The body carries the jaws, pistons and air inlet of a small pneumatic sprue gripper. Positions run forward from its rear face and sideways from its axis.

- Behind the rear face: a 14 mm split clamp, 15 mm wide.
- M5 mounting screws at 4.5 mm, 9 mm either side, and at 35 mm on the axis.
- Air fitting M5 x 0.8 on the axis, stud 5 mm long; 8 bar at most.
- Two opposed oval pistons, 19.92 x 11.92 mm, with lip seals, sliding crosswise at 20.5 mm. At full stroke the seals end 8.1 mm off the axis.
- Two jaws, 6.5 mm thick, on 3.005 x 14 mm dowels at 39 mm, 11 mm either side. Open, their tails rest 9.5 mm off the axis.
- Closed, their heels strike a flat face at 50 mm, up to 5 mm off the axis, with 700 N each at worst.
- A crosswise spring, 6.5 mm across, at 45.2 mm, bowing 2 mm rearward.
- Thickness at most 18 mm; 1,500 a year.

Everything here is a bore, a slot or a flat, so the block is milled from 6061-T6 bar and the shank turned, with no tooling to pay for.

The block is 15 mm thick, which leaves 1.5 mm over the 20 x 12 mm cylinder. As a free strip over 20 mm at 8 bar, that wall bears 107 MPa, against about 275 MPa yield.

The jaw slots are 6.6 mm wide, and their floor rises to a land 9.5 mm off the axis, where the open tails rest. They cut into the cylinder's mouths, so a 0.4 mm relief with its own lead-in keeps the seal's lip off their edges.

The spring's way is 9.2 x 7.5 mm, longer toward the rear for the bow. The front M5 hole fits between way and cylinder with about 2 mm of wall on each side. Ahead of the way the nose is 1.35 mm thick. That is the weak spot under the heels, and needs an endurance test.

The dowel holes are reamed to 2.99 mm for a 0.015 mm press.

The model, in CadQuery:

```python
"""Body. Origin: middle of the block's rear face; forward is -X, and the shank points to +X."""

from math import radians, sqrt, tan
import cadquery as cq

BODY_L, BODY_W, BODY_T = 50, 29, 15
EDGE_BREAK = 0.3
NOSE_CUT, NOSE_ANGLE, NOSE_R = 3, 30, 1
SHANK_D, SHANK_L, SHANK_CHAMFER = 14, 18, 0.5  # for a 14 mm tooling clamp
MOUNT_THREAD, MOUNT_SINK = 5, 5.4  # M5 x 0.8, ISO 261
MOUNT_REAR, MOUNT_SPAN, MOUNT_FRONT = 4.5, 18, 35
PIVOT_X, PIVOT_Y = -39, 11
PIN_SINK = 3.7
PIN_PRESS_D = 2.99
BORE_X, BORE_L, BORE_W = -20.5, 20, 12
BORE_LEAD, LEAD_ANGLE = 0.5, 30
RELIEF_D, RELIEF_DEPTH = 11.5, 0.4  # keeps the seal's lip off the edges of the jaw slot, and leads it in below the land
SLOT_W, WEB_W = 6.6, 10
LAND_X, LAND_Y = -31.5, 9.5  # the slot floor rises to a land that stops the open jaw
SAW_R = 16  # run-out of the jaw slots
SPRING_ARM, SPRING_WAY_W = 6.2, 7.5
SPRING_BOW = 2  # the spring's middle moves so far rearward as the jaws close
SPRING_WAY_SETBACK = 0.3  # the spring never bows forward: the way's front end is set back, to leave more nose under the heels
PORT_THREAD, PORT_PITCH, PORT_DEPTH = 5, 0.8, 9.5  # air port M5 x 0.8, ISO 261
PORT_DRILL_DEPTH = 12
PORT_SINK = 5.2
AIRWAY_D = 2.6
DRILL_POINT = 140
NOSE_DROP = NOSE_CUT / tan(radians(NOSE_ANGLE))
MOUNT_HOLES = [(-MOUNT_REAR, MOUNT_SPAN / 2), (-MOUNT_REAR, -MOUNT_SPAN / 2), (-MOUNT_FRONT, 0)]
PIVOTS = [(PIVOT_X, PIVOT_Y), (PIVOT_X, -PIVOT_Y)]
SPRING_X = PIVOT_X - SPRING_ARM
SPRING_WAY_X, SPRING_WAY_L = SPRING_X + (SPRING_BOW + SPRING_WAY_SETBACK) / 2, SPRING_WAY_W + SPRING_BOW - SPRING_WAY_SETBACK
RELIEF_X = BORE_X - BORE_L / 2 - RELIEF_DEPTH + RELIEF_D / 2
RUN_OUT_X = LAND_X - sqrt(SAW_R**2 - (SAW_R + WEB_W / 2 - LAND_Y) ** 2)


def broad_faces(thickness):
    """The upper and the lower face of a piece that lies about z = 0."""
    return [cq.Plane((0, 0, side * thickness / 2), (1, 0, 0), (0, 0, side)) for side in (1, -1)]


def point_length(d, angle=DRILL_POINT):
    """Length of a drill's point."""
    return d / 2 / tan(radians(angle / 2))


# Block with a bevelled nose
upper = [(0, BODY_T / 2), (NOSE_CUT - BODY_L, BODY_T / 2), (-BODY_L, BODY_T / 2 - NOSE_DROP)]
side = (
    cq.Workplane("XZ")
    .polyline(upper + [(x, -z) for x, z in reversed(upper)])
    .close()
    .extrude(BODY_W / 2, both=True)
)
block = (
    cq.Workplane("XY")
    .box(BODY_L, BODY_W, BODY_T)
    .translate((-BODY_L / 2, 0, 0))
    .edges("|Z").edges("<X").chamfer(NOSE_CUT)
    .edges("|Z").edges(">>X[1]").fillet(NOSE_R)
    .faces("|Z").edges().chamfer(EDGE_BREAK)
)
body = side.intersect(block)

# Shank
shank = cq.Workplane("YZ").circle(SHANK_D / 2).extrude(SHANK_L).faces(">X").edges().chamfer(SHANK_CHAMFER)
body = body.union(shank)

# Oval cylinder with a lead-in for the seal at each mouth
body = body.cut(
    cq.Workplane("XZ", origin=(BORE_X, 0, 0)).slot2D(BORE_L, BORE_W).extrude(BODY_W / 2, both=True)
)
for hand in (1, -1):
    mouth = cq.Plane((BORE_X, hand * BODY_W / 2, 0), (1, 0, 0), (0, -hand, 0))
    body = body.cut(
        cq.Workplane(mouth)
        .slot2D(BORE_L + 2 * BORE_LEAD, BORE_W + 2 * BORE_LEAD)
        .extrude(2 * BORE_LEAD / tan(radians(LEAD_ANGLE)), taper=LEAD_ANGLE)
    )

# Where the jaw slots open the cylinder, a relief carries that lead-in down below the land
for hand in (1, -1):
    land = cq.Plane((RELIEF_X, hand * LAND_Y, 0), (1, 0, 0), (0, -hand, 0))
    body = body.cut(cq.Workplane(land).circle(RELIEF_D / 2).extrude(-BODY_W / 2))
    body = body.cut(
        cq.Workplane(land)
        .circle(RELIEF_D / 2)
        .extrude(point_length(2 * BORE_LEAD, 2 * LEAD_ANGLE), taper=LEAD_ANGLE)
    )

# Jaw slots
jaw_slot = (
    cq.Workplane("XY")
    .moveTo(BORE_X - BODY_L, WEB_W / 2)
    .lineTo(RUN_OUT_X, WEB_W / 2)
    .tangentArcPoint((LAND_X, LAND_Y), relative=False)
    .lineTo(BORE_X, LAND_Y)
    .lineTo(BORE_X, LAND_Y + SAW_R)
    .lineTo(BORE_X - BODY_L, LAND_Y + SAW_R)
    .close()
    .extrude(SLOT_W / 2, both=True)
)
body = body.cut(jaw_slot).cut(jaw_slot.mirror("XZ"))

# Way for the opening spring
body = body.cut(
    cq.Workplane("XZ", origin=(SPRING_WAY_X, 0, 0))
    .slot2D(SPRING_WAY_L, SPRING_WAY_W)
    .extrude(BODY_W / 2, both=True)
)

# Mounting and pin holes, countersunk on both faces
for face in broad_faces(BODY_T):
    body = body.copyWorkplane(cq.Workplane(face)).pushPoints(MOUNT_HOLES).cskHole(MOUNT_THREAD, MOUNT_SINK, 90, BODY_T)
    body = body.copyWorkplane(cq.Workplane(face)).pushPoints(PIVOTS).cskHole(PIN_PRESS_D, PIN_SINK, 90, BODY_T)

# Air port and the passage to the cylinder
core = PORT_THREAD - PORT_PITCH
port = (
    cq.Workplane("XY")
    .polyline([
        (SHANK_L, 0), (SHANK_L, PORT_SINK / 2), (SHANK_L - (PORT_SINK - PORT_THREAD) / 2, PORT_THREAD / 2),
        (SHANK_L - PORT_DEPTH, PORT_THREAD / 2), (SHANK_L - PORT_DEPTH, core / 2), (SHANK_L - PORT_DRILL_DEPTH, core / 2),
        (SHANK_L - PORT_DRILL_DEPTH - point_length(core - AIRWAY_D), AIRWAY_D / 2), (BORE_X, AIRWAY_D / 2), (BORE_X, 0),
    ])
    .close()
    .revolve(360, (0, 0, 0), (1, 0, 0))
)
body = body.cut(port)

result = body
```
